The top board closes a sideboard's case and serves as a surface for dishes. Measure from the middle of the cabinet and from its front face.

- It lies between a front and a rear oak rail, at depths 26 and 454, with its upper face flush with theirs.
- It covers the end panels. With a 2 mm strip on each end it is 2280 long.
- Dowels of 8 mm come up 11 mm from below: at 0, 510 and 1129 either side, depths 82, 240 and 398; at 1036.5 either side, depths 38 and 70.
- Each rail has four dowels, 260 and 780 either side, 11 mm below the upper face, entering 19 mm.
- Load: 500 N (about 50 kg) anywhere; the widest gap between supports is 599 mm.
- The room's humidity swings from 35 to 65%. The largest sheet is 2440 by 1220 mm.
- Yearly need: 200.

Held between two rails, a solid oak top 428 mm deep would push them apart: 1% growth is over 4 mm. I use oak-faced plywood, 2276 by 428, cut from one sheet with the grain lengthwise.

It is 22 mm thick. The rail dowels sit in the middle of the edge, and an 8 mm bore there leaves 7 mm of board above and below. From beneath, 19 bores go 12 deep and leave 10 mm, so nothing shows through the surface. For strength, 500 N across the middle of the 599 span gives 500 × 599 / 4 over 428 × 22² / 6, or 2.2 N/mm², which is low.

The rails hide the long edges, so these stay bare for glue; only the ends get strips. The sheet is sawn, its underside drilled on the router and its long edges bored 20 deep in a jig.

CAD program (CadQuery, mm):

```python
"""Top."""

import cadquery as cq

WIDTH = 2280
DEPTH = 480
POST_W = 108
POST_T = 26
OPENING = WIDTH / 2 - POST_W
BOARD = 18
OUTER_T = 22
LIP = 2
DIVIDER_X = 510
FRONT = POST_T
REAR = DEPTH - POST_T
STILE_W, STILE_D = 30, 56  # carries the outer hinges behind each post
STILE_Y = FRONT + STILE_D / 2
DOWEL_D = 8
FACE_BORE = 12
EDGE_BORE = 20
DOWEL_YS, STILE_DOWEL_YS = (82, 240, 398), (STILE_Y - 16, STILE_Y + 16)
RAIL_DOWEL_XS = (-780, -260, 260, 780)
END_X = WIDTH / 2 - OUTER_T / 2
GAP = 4
CENTRE_GAP = 5
HEEL = 8
INNER_PIN = CENTRE_GAP / 2 + HEEL
OUTER_PIN = OPENING - GAP - HEEL
WALL = INNER_PIN - BOARD / 2  # from a door hinge's pin to the upright that the hinge is screwed to
STILE_X = OUTER_PIN + WALL + STILE_W / 2
SIDES = (-1, 1)
DIVIDER_XS = (-DIVIDER_X, 0, DIVIDER_X)
TIER_DOWELS = [(x, y) for x in DIVIDER_XS for y in DOWEL_YS] + [(s * STILE_X, y) for s in SIDES for y in STILE_DOWEL_YS]

top = cq.Workplane("XY", origin=(0, FRONT, 0)).box(
    WIDTH - 2 * LIP, REAR - FRONT, OUTER_T, centered=(True, False, False)
)

face_bores = (
    cq.Workplane("XY")
    .pushPoints(TIER_DOWELS + [(s * END_X, y) for s in SIDES for y in DOWEL_YS])
    .circle(DOWEL_D / 2)
    .extrude(FACE_BORE)
)
top = top.cut(face_bores)

for y, depth in ((FRONT, -EDGE_BORE), (REAR, EDGE_BORE)):
    edge_bores = (
        cq.Workplane("XZ", origin=(0, y, 0))
        .pushPoints([(x, OUTER_T / 2) for x in RAIL_DOWEL_XS])
        .circle(DOWEL_D / 2)
        .extrude(depth)
    )
    top = top.cut(edge_bores)

result = top
```
